An air launcher throws its load with a steel tube, 40 mm outside with a 2 mm wall, that slides inside a barrel of 85 mm bore. At the end of the stroke this part, near the tube's rear end, must stop the tube against a rubber-like buffer.

From the barrel's axis:
- The tube's centre is 17 mm below.
- The buffer is 66 mm across, centred 8.5 mm below, with a 42 mm hole round the tube.
- A plastic guide, 15 mm thick, sits directly behind the part, its bore chamfered by 3 mm at the front to clear a weld round the tube. It comes with two M5 × 20 screws, at ±17 mm and 9 mm above the axis.

The buffer pushes back with up to 20 kN. The part does not seal: air must pass it at least as freely as it passes the guide, which leaves 1,670 mm² open. It lives in compressed air that may be damp. 30 a year.

The part only has to meet the buffer squarely and carry its push into the tube. A 10 mm S355 plate does that, cut to outline, welded to the tube from behind and hard chromed with it against damp.

Its disc copies the buffer: 66 mm across, centred 8.5 mm below the barrel's axis, so the whole face is used. That leaves 5,675 − 3,421 = 2,250 mm² open to the air, more than the guide does, and 1 mm to the bore at the bottom.

The tube's hole is 40.4 mm, which lets the plate slide to its place before welding.

The disc overhangs the tube most at the top, by 21 mm. With 20 kN spread over the buffer's face, a plain strip of that length bends with about 130 MPa, against the steel's 355. The guide's screws reach 5 mm into two tapped M5 holes.

CAD program (CadQuery, mm):

```python
"""Piston. The origin lies on the barrel's axis, Y points down and Z to the rear; the face on z = 0 meets the buffer."""

import cadquery as cq

RAM_D = 40
RAM_DROP = 17
PISTON_D = 66
PISTON = (2285, 2295)
PISTON_DROP = 8.5
SIDES = (-1, 1)  # right, left
GUIDE_SCREWS = [(side * 17, -9) for side in SIDES]

piston = (
    cq.Workplane("XY")
    .moveTo(0, PISTON_DROP)
    .circle(PISTON_D / 2)
    .moveTo(0, RAM_DROP)
    .circle(RAM_D / 2 + 0.2)
    .pushPoints(GUIDE_SCREWS)
    .circle(2.5)
    .extrude(PISTON[1] - PISTON[0])
)

result = piston
```
